This part stops a press nut from turning (35 N m) while it travels up and down two fixed columns. It carries none of the 20 kN pressing force. 300 a year.

Datum: the nut's axis, with x through both columns.
- Columns: Ø20 at x ±90. Flanged bronze bushes run on them, body 26.06, flange 30 x 3, 20 long in all, to be pressed in.
- Nut: body 28.9, with a Ø62 flange below that has four M6 threads on Ø50.
- At the top of travel a mould's flat end, Ø80 with a 30 bore, meets the upper face.
- At the bottom a fixed Ø13 screw head stands beside the part at x -83, 31 mm off the centreline. A Ø63 motor stands at x -54, 72 mm off on the same side.
- Near each end of travel the part's rim round the column at x 90 pushes in a limit switch's roller, which stands 1.5 mm in its way. Both switches are placed for a rim of 18 mm radius.

The load is small: 35 N m over 180 mm is about 200 N at each column. Mild steel S235 plate, 15 mm thick, is ample. It is laser-cut, the seats are bored in one set-up to keep their spacing, and it is zinc-plated.

The outline is a hub of 36 mm radius that tapers to ends of 18 mm. The hub covers the nut's flange. The taper is needed: a bar as wide as the hub would hit the fixed screw head at the bottom of travel, while this shape passes it with nearly 5 mm to spare.

The centre bore is 29 mm for the nut's body. The bush seats are 26 mm, which gives 0.06 mm of press. The four M6 screws are countersunk from above, because the mould's end meets that face and must find it flat.

The part in CadQuery (millimetres):

```python
"""Crosshead."""

from math import acos, cos, hypot, sin
import cadquery as cq

COLUMN_SPACING = (108, 144)
NUT_PCD = 50
CROSS_T, CROSS_R, CROSS_END_R, CROSS_BORE, BUSH_SEAT = 15, 36, 18, 29, 26
CROSS_SPAN = hypot(*COLUMN_SPACING)
CLEAR = {3: 3.4, 4: 4.5, 5: 5.5, 6: 6.6, 8: 9, 10: 11, 12: 13.5}
SUNK = 2.24  # head of a countersunk screw, in diameters

BUSHES = [(-CROSS_SPAN / 2, 0), (CROSS_SPAN / 2, 0)]

lean = acos((CROSS_R - CROSS_END_R) / (CROSS_SPAN / 2))
waist = cq.Vector(CROSS_R * cos(lean), CROSS_R * sin(lean))
end = cq.Vector(CROSS_SPAN / 2 + CROSS_END_R * cos(lean), CROSS_END_R * sin(lean))
tip = CROSS_SPAN / 2 + CROSS_END_R

result = (
    cq.Workplane("XY")
    .moveTo(-waist.x, waist.y)
    .threePointArc((0, CROSS_R), (waist.x, waist.y))
    .lineTo(end.x, end.y)
    .threePointArc((tip, 0), (end.x, -end.y))
    .lineTo(waist.x, -waist.y)
    .threePointArc((0, -CROSS_R), (-waist.x, -waist.y))
    .lineTo(-end.x, -end.y)
    .threePointArc((-tip, 0), (-end.x, end.y))
    .close()
    .extrude(CROSS_T)
    .faces(">Z")
    .workplane(origin=(0, 0, CROSS_T))
    .hole(CROSS_BORE)
    .pushPoints(BUSHES)
    .hole(BUSH_SEAT)
    .polarArray(NUT_PCD / 2, 45, 360, 4)
    .cskHole(CLEAR[6], SUNK * 6, 90)
)
```
